In an outdoor 12 kV breaker this conductor leads the current sideways out of the pole, through a ring current transformer, to the disconnector's hinge. Distances count along it from its seat in the pole.

- Seat: a flat silvered face with an 11 mm hole. An M10 bolt from inside the pole reaches 21.5 mm into the bar. While it is tightened, the bar must be held from its outer end.
- Pole wall: a 26.2 mm bore from 0 to 12 mm, to be sealed against rain.
- Transformer: from 12 to 117 mm, lined with a brass tube of 30 mm bore. A spring, 5 mm across and 8.8 mm long when fitted, must bond the tube to the bar at 59 mm.
- Hinge block: a clamp with a 20 mm bore, from 117 to 140 mm.
- 630 A at up to 2.5 A/mm²; 20 kA for 4 s.
- Working the blades puts up to about 380 N across the bar at 145 mm, if the three phases share the effort evenly.
- 1,800 a year.

The bar is turned from copper ETP and silvered for its two joints. It is 26 mm across, which leaves 0.1 mm a side in the pole and 2 mm in the transformer's tube.

Near the seat, a groove 22 mm across holds an O-ring that the pole's bore squeezes from 2.5 to 2.1 mm. The M10 hole lies inside the groove, so this is the smallest full-current section: π/4 × (22² - 10²) = 302 mm², or 2.1 A/mm². The blades' 380 N bend it with about 53 N m, or 53 MPa, which copper bar carries.

At 117 mm the bar steps down to 20 mm, and the hinge block rests against the shoulder. A 10 mm hexagon socket in the tip takes the key that holds the bar while the bolt is tightened. It lies under the outer part of the clamp, where much of the current has already left the bar.

A blind side hole, 5.5 mm wide and 7 mm deep, holds the bonding spring.

CAD program (FreeCAD, mm):

```python
"""Through bar."""

import math
import FreeCAD as App
import Part
from FreeCAD import Vector

PITCH = {3: 0.5, 4: 0.7, 5: 0.8, 6: 1, 8: 1.25, 10: 1.5, 12: 1.75, 14: 1.5, 16: 2, 24: 3, 25: 1.5, 33: 1.5}
SEAT_FACE = 68
CT_X = -127
CT_END = -185
THROUGH_D, THROUGH_TIP, THROUGH_END = 26, 20, -211
BOND_HOLE = (5.5, 7)
THROUGH_SEAL, THROUGH_SEAL_X = (22, 2.5), -SEAT_FACE - 6  # keeps the rain from the pole
THROUGH_KEY = (10, 8)  # hexagon socket: flats, depth


def half(*corners):
    """The half section (r, z) of a round piece."""
    points = [Vector(r, 0, z) for r, z in corners]
    return Part.Face(Part.makePolygon(points + points[:1]))


def stepped(start, *steps, edge):
    """The half section of a shaft from z = start through steps (diameter, to z). edge chamfers the ends (first, last)."""
    rim, z = [], start
    for d, to in steps:
        rim += [(d / 2, z), (d / 2, to)]
        z = to
    (first, _), (last, _), (a, b) = rim[0], rim[-1], edge
    rim = [(first - a, start), (first, start + a), *rim[1:-1], (last, z - b), (last - b, z)]
    return half((0, start), *rim, (0, z))


def seal_groove(d, bore, cord, at):
    """Steps of a shaft d for the groove of an O-ring that lies on z = at."""
    return (d, at - 0.7 * cord), (bore, at + 0.7 * cord)


def revolve(section):
    return section.revolve(Vector(0, 0, 0), Vector(0, 0, 1), 360)


def tap(m, depth):
    """A blind thread up from z = 0, drilled three pitches deeper."""
    core, floor = (m - PITCH[m]) / 2, depth + 3 * PITCH[m]
    return revolve(half((0, 0), (m / 2, 0), (m / 2, depth), (core, depth), (core, floor), (0, floor + 0.6 * core)))


def through_bar_blank():
    bar = revolve(stepped(
        0,
        *seal_groove(THROUGH_D, *THROUGH_SEAL, -SEAT_FACE - THROUGH_SEAL_X),
        (THROUGH_D, -SEAT_FACE - CT_END),
        (THROUGH_TIP - 0.04, -SEAT_FACE - THROUGH_END),
        edge=(0.3, 1),
    ))
    return bar.cut(tap(10, 24))


tip, (key, depth) = -SEAT_FACE - THROUGH_END, THROUGH_KEY
bar = through_bar_blank()
bar = bar.cut(Part.makeCylinder((key + 0.2) / 2, depth + 3, Vector(0, 0, tip), Vector(0, 0, -1)))

corner = key / 2 / math.cos(math.pi / 6)
hexagon = [
    Vector(corner * math.cos(i * math.pi / 3), corner * math.sin(i * math.pi / 3), tip)
    for i in range(6)
]
socket = Part.Face(Part.makePolygon(hexagon + hexagon[:1])).extrude(Vector(0, 0, -depth))
bar = bar.cut(socket)

bond_d, bond_depth = BOND_HOLE
bar = bar.cut(Part.makeCylinder(bond_d / 2, bond_depth, Vector(0, THROUGH_D / 2, -SEAT_FACE - CT_X), Vector(0, -1, 0)))

result = bar
Part.show(result)
```
